The wrist of a prosthetic hand is a round collar with a circuit board inside. This part closes its open rear end and carries the strain relief of two leads.

- Collar: 45 mm outside, 43 mm bore; the part lies on its rear edge and must not stand out past 45 mm, because the collar is laminated into a socket.
- Four posts end level with that edge, 18.5 mm from the axis at 15, 105, 195 and 285 degrees. Each is 3.5 mm across flats with an M2 thread 4.5 mm deep.
- A rubber grommet for a 7 mm hole, in sheet up to 1 mm thick, sits 10.5 mm from the axis at 200 degrees.
- The leads are tugged now and then.
- It is removed for service. Use from -10 to 50 °C.
- 600 a year.

Everything this cover touches lies in one plane, so it can be a flat disc: laser-cut from 5052-H32 aluminium sheet and anodised, with no tool to pay for.

The diameter is 44.6 mm. That spans the 43 mm bore and stays 0.2 mm inside the collar's outside all round, so no lip is left for the laminate to catch.

The sheet is 0.91 mm thick, within what the grommet accepts. It also leaves an M2 × 4 screw about 3.1 mm of thread in the posts, short of their 4.5 mm depth, so the heads pull down before the screws bottom.

The four screw holes are 2.4 mm, which takes up small errors in where the posts stand. The grommet's hole is cut to its 7 mm in the same pass.

CAD program (build123d, mm):

```python
"""Rear cover."""

from math import cos, radians, sin
from build123d import *

def polar(radius, angle, centre=(0, 0)):
    return (centre[0] + radius * cos(radians(angle)), centre[1] + radius * sin(radians(angle)))


COVER_T = 0.91
M2_CLEAR = 2.4
COVER_D, COVER_SCREW_R, COVER_SCREW_ANGLES = 44.6, 18.5, (15, 105, 195, 285)
GROMMET_AT = polar(10.5, 200)
GROMMET_HOLE = 7
UP = (Align.CENTER, Align.CENTER, Align.MIN)


def holes(points, d, z0=-60, z1=60):
    with Locations(*[(x, y, z0) for x, y in points]):
        Cylinder(d / 2, z1 - z0, align=UP, mode=Mode.SUBTRACT)


COVER_SCREWS = [polar(COVER_SCREW_R, a) for a in COVER_SCREW_ANGLES]

with BuildPart() as piece:
    Cylinder(COVER_D / 2, COVER_T, align=UP)
    holes(COVER_SCREWS, M2_CLEAR)
    holes([GROMMET_AT], GROMMET_HOLE)

result = piece.part
```
